- One of two folding blades of a 23 x 8.8 inch propeller that turns clockwise, seen from above.
- Lift: 20 N in hover at 3,900 rpm, 41 N at full load. Greatest speed 6,000 rpm.
- It pivots on an upright bush of 11.8 mm diameter, 22 mm from the shaft, between two plates 12 mm apart. A 0.5 mm washer lies under it.
- An O-ring, 12 x 2 mm, lies above it in the 1.5 mm that must remain, and gives the pivot friction.
- Spacers of 5 mm diameter stand between the plates, their centres 19.8 mm from the pivot. The blade must swing 96 degrees each way past them.
- Sun, pesticide, grit, 0 to 45 °C.
- 6,000 a year, balanced in pairs.

The pull on the root governs. An estimated 46 g with its centre about 115 mm from the shaft gives 0.046 x 0.115 x 628² = 2.1 kN at 6,000 rpm. The eye is 33 mm across and 6 mm thick, the most that clears the spacers, by 0.8 mm. A boss 20 mm wide and 10 mm tall thickens it round the 12 mm bore. The section there is 158 mm², 13 MPa on average and perhaps four times that at the bore's edge.

Glass-filled nylon is moulded from a gate at the root, so that the fibres lie along the pull. A low collar on the boss keeps the O-ring in place.

Seen from above, the blade is 52 mm wide at its broadest. Its angle falls from 19 degrees a third of the way out to 7 at the tip, as 8.8 inches of pitch asks. Edges are at least 1.1 mm thick so that they fill and survive grit.

CAD program (CadQuery, mm):

```python
"""Blade CW."""

import math
import cadquery as cq

BLADE_ROOT_T = 6
BLADE_BOSS_D, BLADE_BOSS_H = 20, 10  # at 6000 rpm a blade pulls 2.1 kN, 52 MPa at the bore; 22 MPa in hover
BLADE_BORE = 12
RING_COLLAR = (16.8, 1.2)  # stands on the boss, round the ring
BLADE_EYE = 16.5
BLADE_NECK_R = 5
BLADE_ROWS = (  # from the pivot, trailing edge, leading edge, pitch angle, thickness, edge thickness
    (19, -12, 12, 0, BLADE_ROOT_T, BLADE_ROOT_T),
    (32, -15, 13.5, 7, 5.8, 4.2),
    (50, -22, 17, 16, 5.4, 1.8),
    (75, -30, 21, 19, 4.6, 1.2),
    (105, -31, 21, 16, 4, 1.1),
    (140, -27, 19, 12.5, 3.5, 1.1),
    (175, -23, 16, 10.5, 3, 1.1),
    (210, -19, 13, 9, 2.6, 1.1),
    (245, -15, 8, 8, 2, 1.1),
    (270, -11, -1, 7, 1.5, 1.1),
)


def slope(angle):
    return math.tan(math.radians(angle))


def about_z(profile):
    """Revolves a section of (radius, z)."""
    return cq.Workplane("XZ").polyline(profile).close().revolve(360, (0, 0), (0, 1))


def blade_section(x, trailing, leading, pitch, thick, edge):
    """A cambered aerofoil across x, with a land at each edge."""
    stations = ((0, 0), (0.2, 0.42), (0.45, 0.85), (0.68, 1), (0.88, 0.72), (1, 0))
    skins = []
    for side, share in ((1, 1.1), (-1, -0.1)):
        ys = [(trailing + (leading - trailing) * u, hump) for u, hump in stations]
        skins.append([cq.Vector(x, y, y * slope(pitch) + side * (edge / 2 + share * hump * (thick - edge))) for y, hump in ys])
    top, under = skins
    curves = [cq.Edge.makeSpline(points, parameters=[u for u, _ in stations]) for points in skins]
    return cq.Wire.assembleEdges(
        [curves[0], cq.Edge.makeLine(top[-1], under[-1]), curves[1], cq.Edge.makeLine(under[0], top[0])]
    )


def make_blade_ccw():
    """23 x 8.8 inch; blades are paired by mass and balanced."""
    (neck, trailing, leading, *_), (seat, high), r, top = BLADE_ROWS[0], RING_COLLAR, BLADE_BOSS_D / 2, BLADE_BOSS_H / 2
    blade = cq.Workplane(obj=cq.Solid.makeLoft([blade_section(*row) for row in BLADE_ROWS]))
    eye = (
        cq.Workplane()
        .cylinder(BLADE_ROOT_T, BLADE_EYE)
        .union(cq.Workplane().box(neck, leading - trailing, BLADE_ROOT_T, centered=(False, True, True)))
        .edges("|Z")
        .edges("<X")
        .fillet(BLADE_NECK_R)
    )
    boss = about_z(
        [(0, -top), (r - 0.2, -top), (r, 0), (r - 0.3, top + high), (seat / 2 + 0.2, top + high), (seat / 2, top), (0, top)]
    )
    bore = cq.Workplane().cylinder(4 * BLADE_BOSS_H, BLADE_BORE / 2)
    return blade.union(eye).union(boss).cut(bore)


result = make_blade_ccw().mirror("XZ")
```
